A guide link keeps each side frame of a folding wheelchair upright while the chair folds, and it needs a fixed pivot on the frame's top rail. The rail is 22 mm wide and 34 mm high with 9 mm corner radii; the pivot lies 28 mm inboard of its centre, at the same height, with its axis along the rail. An M6 bolt holds the link, which is 4 mm thick and 18 mm wide, beside the pivot with a 1.6 mm shim between, and pulls or pushes with up to about 200 N. Make 600 a year, to be welded to the rail.

With only 200 N to carry, stiffness and a good weld matter more than strength. A flat plate across the rail does the job: 6 mm 6061-T6, the rail's own alloy, so the two can be heat-treated together after welding. On the 6 mm bolt the bearing pressure is 200 / (6 x 6) = 5.6 MPa.

Laser cutting gives the whole shape in one pass, so the edge can follow the rail exactly. The plate hugs the inner flank and runs round both corners, over about 30 of the rail's 34 mm. That sets it square in the jig and gives a long weld on each face.

The hole is 6.4 mm, for free entry of the bolt after coating. At least 6.5 mm of metal stays round it. The inner corners are rounded, since hands come near them when the chair is folded.

The model, in CadQuery:

```python
"""Link lug."""

import cadquery as cq

FRAME_Y = 212
PLATE_T = 6
RAIL_W = 22
RAIL_R = 9
TOP_H = 34
BRACE_Y = 184


def outline(*corners):
    """A polygon; a third number rounds that corner."""
    plate = cq.Workplane("XY").polyline([c[:2] for c in corners]).close().extrude(PLATE_T / 2, both=True)
    for x, y, r in (c for c in corners if len(c) > 2):
        plate = plate.edges("|Z").edges(cq.selectors.NearestToPointSelector((x, y, 0))).fillet(r)
    return plate


LUG_IN = FRAME_Y - BRACE_Y


def rail_section(height):
    return cq.Workplane("XY").rect(RAIL_W, height).extrude(PLATE_T, both=True).edges("|Z").fillet(RAIL_R)


def rail_lug(height, rise):
    """Hugs the inner half of a rail, and carries a pivot."""
    eye, top = 11, height / 2 - 2
    pivot = cq.Workplane("XY").center(LUG_IN, rise).circle(6.4 / 2).extrude(PLATE_T, both=True)
    return (
        outline((7, -top), (14, -top, 3), (LUG_IN + eye, rise - 7, 9), (LUG_IN + eye, rise + eye, 10), (LUG_IN - 8, rise + eye, 8), (7, top))
        .cut(rail_section(height))
        .cut(pivot)
    )


result = rail_lug(TOP_H, 0)
```
